Rear half of a small toy robot's body. x from the middle (robot's left positive), y back from the seam, z up from the floor, in mm.

- Front half: 55 wide, z 10.5 to 68, wall 1.5; screw posts at x ±16.2, z 56, ending at y -11. Its battery bay, 29.6 wide and up to z 26.4 at the seam, runs on to y 13.1, with a screw boss to y 19.5.
- Two track pods, faces at x ±27.6: collars z 16 to 36.5 at the seam, 17 to 35.5 at y 9; lugs at x ±20, z 20, rear face y -13.5; bosses at x ±20, z 28, face y 9. A pull puts 164 N on a lug and 74 N inward on the side at y 22.
- Half seats: 23.8 neck collar leaning back 12 degrees, with its foot at z 60.5 and 3.4 mm keys out to x ±17; 8 mm arm pegs at z 57, in friction rings of 1.5 mm cord that press on the wall's inside; the pegs' lugs, 2.3 thick from x ±22.4 to ±24.7, stop at y 6, z 47.4 with 35 N.
- Circuit board at y 22.5, holes x ±11.5, z 32.2.
- Openings: button 31 × 11.5 at z 42; USB-C socket, 8.9 × 3.2 and flush with the back, x -9.8, z 24.5; switch x 8.8, z 24.2; microphone x -3.5, z 29.8, in a sleeve 4.6 open at the wall; speaker's rear sound.
- Bottom cover: 26.9 wide at the seam, 24.3 at its end, y 21.45.
- 100,000 a year.

Nearly everything here faces the seam or the back, so one straight pull can form it. That suits ABS, injection moulded, with 1.5 mm walls and sides drafted 1.5 degrees.

The draft would leave a pod's face 0.7 mm off the body at y 22, just where the 74 N arrives. Two rails a side make up all but 0.1 mm of that.

Six screws enter from behind in 4.7 mm wells. Their tubes run right to the posts, lugs and bosses, so each screw clamps its joint directly through a 2.5 mm seat. Ribs tie the two pod wells of each side to each other and to the side wall.

The arm stops are ribs loaded end-on: 35 N on the 2.3 × 1.3 mm that a lug touches is 12 MPa. Other ribs carry the neck collar's foot and keep its keys from turning.

The button, switch and USB openings lie in a panel raised by 1 mm. Ten slots low in the back let the speaker's rear sound out; their sides lean 3.5 degrees, because the mould closes on itself there.

The part in build123d (millimetres):

```python
"""Torso back."""

import functools
from math import atan, atan2, cos, degrees, radians, sin, tan
from build123d import *

WALL = 1.5  # torso, head and pods
RIB = 1.1
DRAFT = 0.5  # ribs, bosses and bores
SHUT_OFF = 3.5  # sides of slots in which a mould's halves close on each other
INSIDE_R = WALL / 2  # where two walls meet
GATE_ROOM = 0.7  # pockets for the stubs of gates
LIP, LIP_H = 0.7, 0.7  # lap joint along each seam
PLAY = 0.05
PILOT = 1.8
CLEAR = 2.5
BOSS = 4.6
WELL = 4.7
SEAT = 1.3
WELL_WALL = 1.0
TORSO_W, TORSO_TOP, TORSO_BOTTOM, BACK_Y = 55, 68, 10.5, 30
TORSO_BEVEL, TORSO_BLEND, TORSO_DRAFT = (7, 5), 2.5, 1.5
FRONT_SIDE = [(-17, 67.7, 8), (-34.5, 33.6, 14), (-33, 11.1, 19)]  # corners of the side view: y, z, radius
BACK_SIDE = [(BACK_Y, 11, 8), (BACK_Y, 61, 8)]
CHEST_AT, CHEST_LEAN, CHEST_BLEND, CHEST_FLARE = (0, -26.7, 53), 27, 3, (55, 28)  # flare: at the sides and below, and above
CHEST_PAD = (32, 31)
BELLY_Y = -34
DOOR_W = 27.8
DOOR_END = 21.6
NAIL_W = 6
BAY_WALL = 1.2
BACK_PAD, BACK_PAD_Z, BACK_PAD_H = (35, 35), 37, 1
PANEL_Y = BACK_Y + BACK_PAD_H
BUTTON = (31, 11.5)
BUTTON_Z = 42
GROOVE, GROOVE_Z = (27, 1), 50.8
MIC_HOLE = (-4.2, 28.9)
USB_AT, USB_PORT = (-9.8, 24.5), (9.5, 3.8)  # opening for a USB Type-C socket
SWITCH_AT, SWITCH_PORT = (8.8, 24.2), (9.4, 4.4)
GRILLE, GRILLE_X, GRILLE_Z = (3.4, 1.1), [3 * k - 13.5 for k in range(10)], 15.3  # sound slots low in the back, which widen outward
MOUNT_Y = (-16, 9)
MOUNT_Z = (17, 35.5)
MOUNT_SWELL = 1
LUG_AT = (20, 20)
LUG_T = 2.5
STUD_AT = (20, 28)
HEEL_Y, HEEL_Z = 22, (19, 32.5)  # rails on which the pod's face bears
CHEST_SCREW_AT, CHEST_JOINT, TORSO_SEAT = (16.2, 56), -11, 2.5
TORSO_WELLS = [((s * x, z), y) for s in (-1, 1) for (x, z), y in ((CHEST_SCREW_AT, CHEST_JOINT), (LUG_AT, MOUNT_Y[0] + LUG_T), (STUD_AT, MOUNT_Y[1]))]  # of the back
REAR_Y = 22.5
REAR_Z = 33.5
REAR_HOLES = [(-11.5, -1.3), (11.5, -1.3)]
NECK_LEAN = 12
COLLAR_R = 11.9
COLLAR_FOOT = 60.5
COLLAR_FLANGE = 14
COLLAR_KEY = (34, 3.4)
RING_CORD = 1.5
RING_LEAD, RING_RAMP = 0.35, 2  # chamfer and ramp with which a shell rides up on a ring as it closes
SHOULDER_Z = 57
PEG_D = 8
LUG_R = 11.5
ARM_STOP = 6
POD_X = 41.3
POD_W = 27.4


def slope(angle):
    return tan(radians(angle))


CUT = Mode.SUBTRACT
KEEP = Mode.INTERSECT
FORWARD = Plane.XZ  # sketches seen from the front
BACKWARD = Plane((0, 0, 0), (-1, 0, 0), (0, 1, 0))  # and from behind
CHEST = Plane(CHEST_AT, (1, 0, 0), (0, -cos(radians(CHEST_LEAN)), sin(radians(CHEST_LEAN))))
NECK = Pos(0, 0, TORSO_TOP) * Rot(-NECK_LEAN, 0, 0)


def outline(corners, inset=0):
    """A face through anticlockwise corners (x, y, radius), its sides moved in by inset."""
    spots, runs = [Vector(x, y) for x, y, _ in corners], []
    for k, (spot, (_, _, radius)) in enumerate(zip(spots, corners)):
        a, b = (spot - spots[k - 1]).normalized(), (spots[(k + 1) % len(spots)] - spot).normalized()
        left = Vector(-a.Y - b.Y, a.X + b.X) / (1 + a.dot(b))
        turn = atan2(a.cross(b).Z, a.dot(b))
        way = 1 if turn > 0 else -1
        spot, radius = spot + left * inset, radius and radius - way * inset
        leg = radius * tan(abs(turn) / 2)
        runs.append([spot - a * leg, spot + (left - left.normalized()) * radius * way, spot + b * leg] if radius > 0.05 else [spot])
    edges = []
    for before, run in zip(runs[-1:] + runs, runs):
        edges.append(Edge.make_line(before[-1], run[0]))
        if len(run) > 1:
            edges.append(Edge.make_three_point_arc(*run))
    return Face(Wire(edges))


def polygon(*points):
    """A face through points (x, y) or (x, y, radius)."""
    return outline([(*point, 0)[:3] for point in points])


def racetrack(section, span, half=False):
    """A section (radius, height) carried round a slot whose centres lie at +-span on x; half: the side of +y only."""
    end = Pos(span, 0, 0) * Plane.XZ.location * section
    quarter = Solid.revolve(end, 90, Axis((span, 0, 0), (0, 0, 1)))
    if half:
        bend = quarter
    else:
        bend = Solid.revolve(end.rotate(Axis((span, 0, 0), (0, 0, 1)), -90), 180, Axis((span, 0, 0), (0, 0, 1)))
    straight = Solid.extrude(end.rotate(Axis((span, 0, 0), (0, 0, 1)), 90), (-2 * span, 0, 0))
    others = [bend.mirror(Plane.YZ)] + ([] if half else [straight.mirror(Plane.XZ)])
    return straight.fuse(bend, *others).clean()


def turned(*points):
    """A solid of revolution about z from its section (radius, height[, blend])."""
    return Solid.revolve(Plane.XZ.location * polygon(*points), 360, Axis.Z)


def pin(d, start, end, at=(0, 0), plane=Plane.XY, draft=DRAFT):
    """A round boss or hole along the plane's normal: d across at end, wider toward start."""
    base = Plane(plane.from_local_coords((*at, start)), plane.x_dir, plane.z_dir * (1 if end > start else -1))
    length = abs(end - start)
    return Solid.make_cone(d / 2 + length * slope(draft), d / 2, length, base) if draft else Solid.make_cylinder(d / 2, length, base)


def bar(size, start, end, at=(0, 0), plane=Plane.XY, draft=DRAFT, turn=0):
    """A rib or slot along the plane's normal: of that size at end, wider toward start."""
    grow = abs(end - start) * slope(draft)
    base = plane.location * Pos(*at, start) * Rot(0, 0, turn) * Rot(-90 if end < start else 90, 0, 0)
    w, h = size
    wedge = Solid.make_wedge(w + 2 * grow, abs(end - start), h + 2 * grow, grow, grow, w + grow, h + grow)
    return base * Pos(-w / 2 - grow, 0, -h / 2 - grow) * wedge


def block(x, y, z):
    """A box between two values on each axis."""
    return Pos(min(x), min(y), min(z)) * Solid.make_box(*(abs(b - a) for a, b in (x, y, z)))


def slot(length, width, start, end, at=(0, 0), plane=Plane.XY, draft=0):
    """A solid with round ends along the plane's normal: of that size at end, wider toward start."""
    r = width / 2
    section = polygon((0, start), (r + abs(end - start) * slope(draft), start), (r, end), (0, end))
    return plane.location * Pos(*at) * racetrack(section, length / 2 - r)


def lip(seam, plane, way=1):
    """The tongue of a lap joint on a seam, which seam(inset) outlines."""
    return Solid.extrude(plane.location * (seam(WALL - LIP - 0.02) - seam(WALL - 0.02)).face(), plane.z_dir * way * LIP_H)


def well_boss(start, joint, at, plane=Plane.XY):
    """The tube round a sunk screw, from the wall to the joint."""
    return pin(WELL + 2 * WELL_WALL, start, joint, at, plane)


def well(start, joint, at, plane=Plane.XY, seat=SEAT, hole=CLEAR):
    """The room for a sunk screw's head and shank."""
    way = 1 if joint > start else -1
    return pin(WELL, start, joint - way * seat, at, plane).fuse(pin(hole, joint - way * (seat + 1), joint + way * 0.5, at, plane, 0))


def pilot(mouth, end, at, plane=Plane.XY):
    """A tapping screw's hole with its lead-in."""
    way, r = 1 if end > mouth else -1, PILOT / 2 + 0.04
    return plane.location * Pos(*at) * turned((0, mouth), (r + 0.3, mouth), (r, mouth + way * 0.3), (r - abs(end - mouth) * slope(DRAFT), end), (0, end))


@functools.cache
def torso_skin(way, inset=0):
    """The front (-1) or back (1) half of the torso as a solid."""
    corners = FRONT_SIDE if way < 0 else BACK_SIDE
    beyond = [(-20 * way, z - (corner[1] - z) * 20 / abs(corner[0]), 8) for corner, z in zip((corners[-1], corners[0]), (TORSO_BOTTOM, TORSO_TOP)[::-way])]
    across = TORSO_BEVEL[0] + inset * (tan(atan(TORSO_BEVEL[1] / TORSO_BEVEL[0]) / 2) - 1)
    half = TORSO_W / 2 - inset
    with BuildPart() as skin:
        extrude(Plane.YZ.location * outline(corners + beyond, inset), half + 1, both=True)
        for end in (0, -1):
            side = skin.faces().sort_by(Axis.X)[end]
            chamfer(side.edges(), (across + 1) * TORSO_BEVEL[1] / TORSO_BEVEL[0], across + 1, reference=side)
        taper = slope(TORSO_DRAFT) * way
        extrude(polygon((-half - 40 * taper, -40), (half + 40 * taper, -40), (half - 40 * taper, 40), (-half + 40 * taper, 40)), 80, mode=KEEP)
        if inset in (0, WALL):
            fillet([edge for edge in skin.edges() if abs(edge.start_point().X - edge.end_point().X) < 1.4], TORSO_BLEND - inset)
        split(bisect_by=FORWARD, keep=Keep.TOP if way < 0 else Keep.BOTTOM)
        if way < 0:  # the raised chest
            add(pad(CHEST, CHEST_PAD, 6, CHEST_FLARE, inset))
            if not inset:
                fillet(skin.edges(Select.NEW), CHEST_BLEND)
        else:  # the raised control panel
            add(pad(BACKWARD.offset(PANEL_Y).shift_origin((0, PANEL_Y, BACK_PAD_Z)), BACK_PAD, 2.5, (45, 45), inset))
    return skin.part


def pad(plane, size, depth, flare, inset):
    """A raised field whose top lies in the plane; flare: the slope of its sides and lower edge, and of its upper edge."""
    with BuildPart() as raised:
        for down in (depth, 0):
            side, upper = (down * slope(angle) - inset * slope((90 - angle) / 2) for angle in flare)
            with BuildSketch(plane.offset(-inset - down)), Locations((0, (upper - side) / 2)):
                RectangleRounded(size[0] + 2 * side, size[1] + side + upper, 3.5 + side)
        loft(ruled=True)
        if inset in (0, WALL):
            fillet(raised.faces().sort_by(Axis(plane.origin, plane.z_dir))[-1].edges(), INSIDE_R if inset else 1.2)
    return raised.part


def torso_seam(inset):
    (a, b), x = TORSO_BEVEL, TORSO_W / 2
    side = [(x - a, TORSO_BOTTOM), (x, TORSO_BOTTOM + b), (x, TORSO_TOP - b), (x - a, TORSO_TOP)]
    return outline([(*p, TORSO_BLEND) for p in side + [(-x, z) for x, z in side[::-1]]], inset)


def seam_openings(way):
    """Neck, shoulder and pod seats, half in each shell."""
    plane = BACKWARD if way > 0 else FORWARD
    seats, deep = [NECK * pin(2 * COLLAR_R + 0.2, -5, 4, draft=0)], abs(MOUNT_Y[way > 0]) + 2 * PLAY
    for side in (-1, 1):
        seats.append(pin(PEG_D + 0.3, side * (TORSO_W / 2 - 3), side * (TORSO_W / 2 + 2), (0, SHOULDER_Z), Plane.YZ, 0))
        seats.append(bar((5, MOUNT_Z[1] - MOUNT_Z[0] + 3 * PLAY), -2, deep, (side * TORSO_W / 2, sum(MOUNT_Z) / 2), plane, degrees(atan(MOUNT_SWELL / deep))))
    return seats


def ring_lead(d, reach, depth):
    """The lead-in for a friction ring on a wall's inner face z = 0, round a bore that the seam y = 0 halves; the wall lies toward +z."""
    ramp = Plane.YZ.offset(-reach).location * polygon((-1, -1), (RING_RAMP, -1), (RING_RAMP, -0.1), (0.3, depth), (-1, depth))
    return Solid.extrude(ramp, (2 * reach, 0, 0)).fuse(turned((0, -1), (d / 2 + RING_LEAD + 0.2, -1), (d / 2 + RING_LEAD + 0.2, -0.2), (d / 2 - 0.1, RING_LEAD + 0.1), (0, RING_LEAD + 0.1)))


def shoulder_leads(way):
    lead = ring_lead(PEG_D + 0.3, PEG_D / 2 + RING_CORD + 0.1, LIP + 0.1)
    return [Plane((s * (TORSO_W / 2 - WALL), 0, SHOULDER_Z), (0, 0, -s * way), (s, 0, 0)).location * lead for s in (-1, 1)]


def heels(way):
    """Rails that make up the side's draft, so that each pod's face bears before and behind its collar."""
    start = abs(MOUNT_Y[way > 0])
    x = POD_X - POD_W / 2 - 0.5 - (HEEL_Y - start) * slope(DRAFT)
    return [bar((1, 1.2), start, HEEL_Y, (s * x, z), BACKWARD if way > 0 else FORWARD) for s in (-1, 1) for z in HEEL_Z]


def torso_ribs(way):
    """Ribs that carry the neck collar and hold its keys, and the stops of the arms."""
    plane = BACKWARD if way > 0 else FORWARD
    with BuildPart() as ribs:
        for side in (-1, 1):
            add(bar((RIB - 0.1, 14), 30, 2, (side * 6, COLLAR_FOOT + 3), plane))
            add(bar((5.4, RIB + 0.2), 30, ARM_STOP + 0.03, (side * (TORSO_W / 2 - 2.5), SHOULDER_Z - LUG_R + 1.9), plane))
            add(bar((RIB, 5), 30, COLLAR_KEY[1] / 2 + 0.25, (side * (COLLAR_KEY[0] / 2 - 1.4), TORSO_TOP - 1), plane))
        add(block((-9, 9), (-COLLAR_FLANGE - 1.5, COLLAR_FLANGE + 1), (COLLAR_FOOT - PLAY, 75)), mode=CUT)
    return ribs.part


def behind(at):
    """A point (x, z) as seen from behind."""
    return -at[0], at[1]


def back_openings(start=PANEL_Y + 2, end=PANEL_Y - 3):
    return [slot(BUTTON[0] + 0.4, BUTTON[1] + 0.4, start, end, (0, BUTTON_Z), BACKWARD),
            pin(1, start, end, behind(MIC_HOLE), BACKWARD, 0),
            *(Solid.extrude(BACKWARD.offset(start).location * Pos(*behind(at)) * rounded_box(*size, r), (0, end - start, 0)) for at, size, r in ((USB_AT, USB_PORT, 1.4), (SWITCH_AT, SWITCH_PORT, 0.6)))]


def grille():
    return [BACKWARD.location * Pos(x, GRILLE_Z) * Rot(0, 0, 90) * slot(*GRILLE, BACK_Y + 2, BACK_Y - 6, draft=SHUT_OFF) for x in GRILLE_X]


def rounded_box(w, h, r):
    return polygon((-w / 2, -h / 2, r), (w / 2, -h / 2, r), (w / 2, h / 2, r), (-w / 2, h / 2, r))


def door_tail(start, height, inset=0):
    """Behind the torso's seam the bottom cover narrows faster than the bay."""
    end = DOOR_END - inset
    return bar((DOOR_W + 2 * (BELLY_Y * slope(DRAFT) - end * slope(SHUT_OFF) - inset), height), start, end, (0, TORSO_BOTTOM), BACKWARD, SHUT_OFF)


def door_notch():
    """The bottom cover's place in the back, with a pocket for its gate that also takes a fingernail."""
    return door_tail(-2, 6).fuse(bar((NAIL_W, 5), DOOR_END - 1, DOOR_END + GATE_ROOM, (0, TORSO_BOTTOM), BACKWARD, SHUT_OFF))


with BuildPart() as inside:
    add(torso_ribs(1))
    for x, z in REAR_HOLES:
        add(pin(BOSS, 32, REAR_Y, (x, REAR_Z + z), BACKWARD))
    for at, end in TORSO_WELLS:
        add(well_boss(32, end, at, BACKWARD))
    for s in (-1, 1):  # the pod's two wells are tied to each other and to the side
        add(bar((3.4, 3), 32, MOUNT_Y[1] + 0.3, (s * LUG_AT[0], (LUG_AT[1] + STUD_AT[1]) / 2), BACKWARD))
        for x, z in (LUG_AT, STUD_AT):
            add(bar((5, RIB - 0.1), 32, MOUNT_Y[1] + 0.3, (s * (x + 4.5), z), BACKWARD))
    add(torso_skin(1, WALL / 2).fuse(block((-25, 25), (MOUNT_Y[0], 0.1), (15, 62))), mode=KEEP)
with BuildPart() as shell:
    add(torso_skin(1))
    add(torso_skin(1, WALL), mode=CUT)
    add(lip(torso_seam, FORWARD))
    add(inside.part)
    add(heels(1))
    add(seam_openings(1) + shoulder_leads(1), mode=CUT)
    add(door_notch(), mode=CUT)
    add(block((-DOOR_W / 2 - BAY_WALL, DOOR_W / 2 + BAY_WALL), (-2, 0), (TORSO_BOTTOM, TORSO_BOTTOM + 3)), mode=CUT)
    add(back_openings() + grille(), mode=CUT)
    add(slot(*GROOVE, PANEL_Y + 1, PANEL_Y - 0.5, (0, GROOVE_Z), BACKWARD), mode=CUT)
    for at, end in TORSO_WELLS:
        add(well(33, end, at, BACKWARD, TORSO_SEAT), mode=CUT)
    for x, z in REAR_HOLES:
        add(pilot(REAR_Y, PANEL_Y - 1.2, (x, REAR_Z + z), BACKWARD), mode=CUT)

result = shell.part
```
